- Keeps a motor's coils off the end of its steel stack, holds their terminal pins and carries a circuit board.
- Datum: the stack's end face, z outward.
- Stack: nine teeth 1.8 wide, slots out to 12 from the axis, with liners 0.125 thick, bore 14.6; three holes of 0.8 on a 24.5 circle.
- Coils: 0.43 mm wire wound in place under tension, 8.15 to 11.8 from the axis, up to 3.5 high.
- Eighteen pins, 0.6 x 5.6, glued in, two to a tooth, 7.3 out and 1 to each side of its middle.
- Board: 24.4 round, 0.8 thick; wire ends stick out 0.8 below it and must stay about 1 mm off the coils.
- Turning magnet: 14 round, ending at z 0; its core, 11.6 round, ends at z 0.8.
- Housing round it: 25.6 at the narrowest.
- Winding up to 130 °C. 10,000 a year.

Winding pulls on this piece, and soldering heats its pins. Glass-filled PBT stays stiff through both, and injection moulding forms all nine spokes and the sockets at once.

Each tooth is covered 0.8 mm thick. On the inside, cheeks 2.4 mm high keep the wire from slipping toward the rotor. They are deepened inward to 6.2 mm from the axis to make posts for the pins, with 0.68 mm sockets. The posts reach over the magnet, so they are relieved underneath and stay 0.7 mm off its end.

The outer rim is 25.3 mm across and 5.2 high, and the board lies on it. With the coils at 3.5 mm and the wire ends 0.8 below the board, about 0.9 mm would remain even over the coils' highest point.

Three 0.7 mm pegs, 1.2 long, locate the piece on the stack before the wire holds it.

The part in CadQuery (millimetres):

```python
"""Rear insulator."""

from math import cos, radians, sin, tan
import cadquery as cq

DRAFT = 0.5  # of the rim's inner and outer faces, degrees
TEETH, STATOR_BORE, TOOTH_W, SLOT_MOUTH = 9, 14.6, 1.8, 1.5  # three neighbouring teeth make a phase
TOOTH_PITCH = 360 / TEETH
SLOT_BOTTOM = 12  # from the axis, along a slot
SLOT_CORNER_R = 1
PEG_PCD = 24.5
PEG_D = 0.7
PEG_L = 1.2
PEGS = 3
LINER_T = 0.125
INSULATOR_D = 25.3
INSULATOR_BORE = 23.7
INSULATOR_T = 0.8
INSULATOR_R = 0.2
BOARD_SEAT_H = 5.2  # the rear insulator's rim: lead ends, clipped to 0.8 under the board, stay 1 clear of the coils
CHEEK_H = 2.4
CHEEK_BACK = 8.1
POST_FACE = 6.2
COIL_TO = 11.8
PIN_HOLE_D = 0.68
PIN_FOOT = 1
PIN_OUT = 7.3
PIN_ASIDE = 1
ROTOR_RELIEF = 0.7  # the pins' posts overhang the magnet's end by this gap


def slope(angle):
    return tan(radians(angle))


def polar(r, angle):
    return r * cos(radians(angle)), r * sin(radians(angle))


def turned_by(x, y, angle):
    c, s = polar(1, angle)
    return x * c - y * s, x * s + y * c


def slot_corners(inset, shoe):
    """A slot about +x, as (x, y), open toward the axis; inset is what the insulation takes."""
    half, side, bottom = TOOTH_PITCH / 2, TOOTH_W / 2 + inset, SLOT_BOTTOM - inset
    tip = (shoe - SLOT_MOUTH / 2 * sin(radians(half))) / cos(radians(half))
    corner = (bottom, side / cos(radians(half)) - bottom * slope(half))
    flank = [(POST_FACE - 0.5, -SLOT_MOUTH / 2), (tip, -SLOT_MOUTH / 2), turned_by(shoe, side, -half), corner]
    return flank + [(x, -y) for x, y in reversed(flank)]


def nonagon(apothem):
    """The corners of the polygon whose sides lie square to the teeth."""
    return [polar(apothem / cos(radians(TOOTH_PITCH / 2)), (k + 0.5) * TOOTH_PITCH) for k in range(TEETH)]


def insulator(face, height):
    """An end insulator that lies on z = 0, with a rim of that height, and its cheeks beginning face from the axis."""
    rim = [
        (0, 0),
        (INSULATOR_D / 2, 0),
        (INSULATOR_D / 2 - height * slope(DRAFT), height),
        (INSULATOR_BORE / 2 + (height - INSULATOR_T) * slope(DRAFT), height),
        (INSULATOR_BORE / 2, INSULATOR_T),
        (0, INSULATOR_T),
    ]
    cheeks = cq.Workplane("XY").polyline(nonagon(CHEEK_BACK)).close().extrude(CHEEK_H)
    body = (
        cq.Workplane("XZ")
        .polyline(rim)
        .close()
        .revolve(360, (0, 0, 0), (0, 1, 0))
        .union(cheeks)
        .edges()
        .filter(lambda e: abs(e.Center().z - INSULATOR_T) < 1e-4)
        .fillet(INSULATOR_R)
    )

    slot = (
        cq.Workplane("XY")
        .polyline(slot_corners(LINER_T, CHEEK_BACK))
        .close()
        .extrude(CHEEK_H)
        .edges("|Z")
        .edges(">X")
        .fillet(SLOT_CORNER_R - LINER_T)
        .intersect(cq.Workplane("XY").circle(COIL_TO).extrude(CHEEK_H))
    )
    opening = cq.Workplane("XY").polyline(nonagon(face)).close().extrude(CHEEK_H)
    for k in range(TEETH):
        opening = opening.union(slot.rotate((0, 0, 0), (0, 0, 1), (k + 0.5) * TOOTH_PITCH))

    pegs = cq.Workplane("XY").polarArray(PEG_PCD / 2, 0, 360, PEGS).circle(PEG_D / 2).extrude(-PEG_L)
    return body.cut(opening).union(pegs)


PINS = [turned_by(PIN_OUT, side * PIN_ASIDE, k * TOOTH_PITCH) for k in range(TEETH) for side in (-1, 1)]  # start and end of each coil

pin_holes = cq.Workplane("XY", origin=(0, 0, PIN_FOOT)).pushPoints(PINS).circle(PIN_HOLE_D / 2).extrude(CHEEK_H)
relief = cq.Workplane("XY").circle(STATOR_BORE / 2).extrude(ROTOR_RELIEF)

result = insulator(POST_FACE, BOARD_SEAT_H).cut(pin_holes).cut(relief)
```
